In the port side of a toy submarine's flooded hull, this piece makes a hand-tilted pod click and hold. Datum: the axis and inboard face of a notched wheel on the pod's pivot; distances in mm.

- Wheel: 16 across, 5 thick, twelve notches 0.6 deep with a radius of 2.6. Its outboard edge is coned to 13.2 and is pushed in from inboard.
- It should click over at 30 to 60 mN m without pushing the wheel sideways.
- Fixing: a 2.6 × 8 tapping screw from outboard, 14.2 aft and 2.5 toward the deck. There the hull has a seat 8.5 outboard, with a 5.5 socket 1.2 deep.
- A second hole, 2.5 across, lies 22 aft and 2.5 toward the deck; its rim is 2.9 outboard.
- A box wall stands 0.6 inboard of the wheel's face.
- It stays bent for years. 100,000 a year.

A single finger would push the wheel against its bearing, so I use a wishbone with two opposite noses whose forces work against each other. It is moulded in acetal, which springs back well, slides easily on ABS and doesn't mind water.

The arms are 1.5 mm thick and 2.6 mm wide, and run round the wheel at an inner radius of 9.3 mm. The noses have a radius of 1.2 mm. At rest in a notch each is bent 0.4 mm, which takes up the play; on a crest it is 1.0 mm. Each arm is free over about 14.3 mm, so that is a strain near 1.5 × 1.5 × 1.0 / 14.3² = 1.1%, while it clicks over, or for as long as the pod is left on a crest, which is flat for 1.2 mm. The click torque is to be tested, also after a long rest on a crest, where acetal slackens most.

The noses balance only if the arms are alike, and the boss lies 10° toward the deck. A web that took the shortest way to it would leave one arm free over 12.5 mm and the other over 16 mm: on a crest the two would press with about 4.1 and 2.4 N, and the 1.7 N between them would push the wheel sideways. So the 3 mm web leaves the ring straight aft of the wheel's axis and runs on to 14.2 mm, into the boss; both arms are free over 14.3 mm and press alike.

A 5.5 mm boss rises to the hull's seat and takes the screw along 6.5 mm. Tightening would swing the wishbone round, so a tail carries a peg into the second hole. The flat side lies 0.1 mm outboard of the wheel's face, clear of the box.

The part in build123d (millimetres):

```python
"""Port detent spring."""

import math
from build123d import *

DRAFT = math.tan(math.radians(0.6))  # ribs, bosses and bores
PILOT_R = 1.05
BOSS_R = 2.75
WHEEL_R = 8
WHEEL_Y = 20.5
NOTCH_DEPTH = 0.6
DETENT_ARM_R, DETENT_T, DETENT_W, DETENT_NOSE_R, DETENT_PRELOAD = 9.3, 1.5, 2.6, 1.2, 0.4  # clicks over at 30 to 60 mN m
DETENT_SCREW = (14.2, -2.5)
DETENT_FACE_Y = 29
DETENT_END_Y = 20.6
DETENT_PEG_X, DETENT_PEG_R, DETENT_PEG_L = 22, 1.2, 2.8  # clocks the spring against its screw's torque
SUB = Mode.SUBTRACT


def rod(start, end, radius, grow=0.0):
    """A round bar from start to end, whose radius grows by this much a millimetre."""
    way = Vector(end) - Vector(start)
    plane = Plane(start, z_dir=way)
    return Solid.make_cone(radius, radius + grow * way.length, way.length, plane) if grow else Solid.make_cylinder(radius, way.length, plane)


hand = -1

boss, nose = (DETENT_SCREW[0], hand * DETENT_SCREW[1]), WHEEL_R - NOTCH_DEPTH + DETENT_NOSE_R - DETENT_PRELOAD
base, peg = DETENT_END_Y - WHEEL_Y, (DETENT_PEG_X, boss[1])
with BuildPart() as part:
    with BuildSketch(Plane.XY.offset(base)):
        Circle(DETENT_ARM_R + DETENT_T)
        Circle(DETENT_ARM_R, mode=SUB)
        with Locations((-DETENT_NOSE_R, 0)):
            Rectangle(20, 30, align=(Align.MAX, Align.CENTER), mode=SUB)
        with PolarLocations(nose, 2, 90):
            Circle(DETENT_NOSE_R)
            Rectangle(DETENT_ARM_R + DETENT_T / 2 - nose, 2 * DETENT_NOSE_R, align=(Align.MIN, Align.CENTER))
        with Locations((DETENT_ARM_R + 0.3, 0)):  # the web leaves the ring straight aft, so that both arms press alike
            Rectangle(boss[0] - DETENT_ARM_R - 0.3, 3, align=(Align.MIN, Align.CENTER))
        SlotCenterPoint(((boss[0] + peg[0]) / 2, boss[1]), peg, 2 * DETENT_PEG_R + 1)
    extrude(amount=DETENT_W)
    add(rod((*boss, base), (*boss, DETENT_FACE_Y - WHEEL_Y), BOSS_R, -DRAFT))
    add(rod((*peg, base), (*peg, base + DETENT_W + DETENT_PEG_L), DETENT_PEG_R + 0.03, -DRAFT))
    chamfer(part.edges().filter_by(GeomType.CIRCLE).sort_by_distance((*peg, base + DETENT_W + DETENT_PEG_L))[0], 0.3)
    add(rod((*boss, -5), (*boss, 10), PILOT_R), mode=SUB)

result = part.part
```
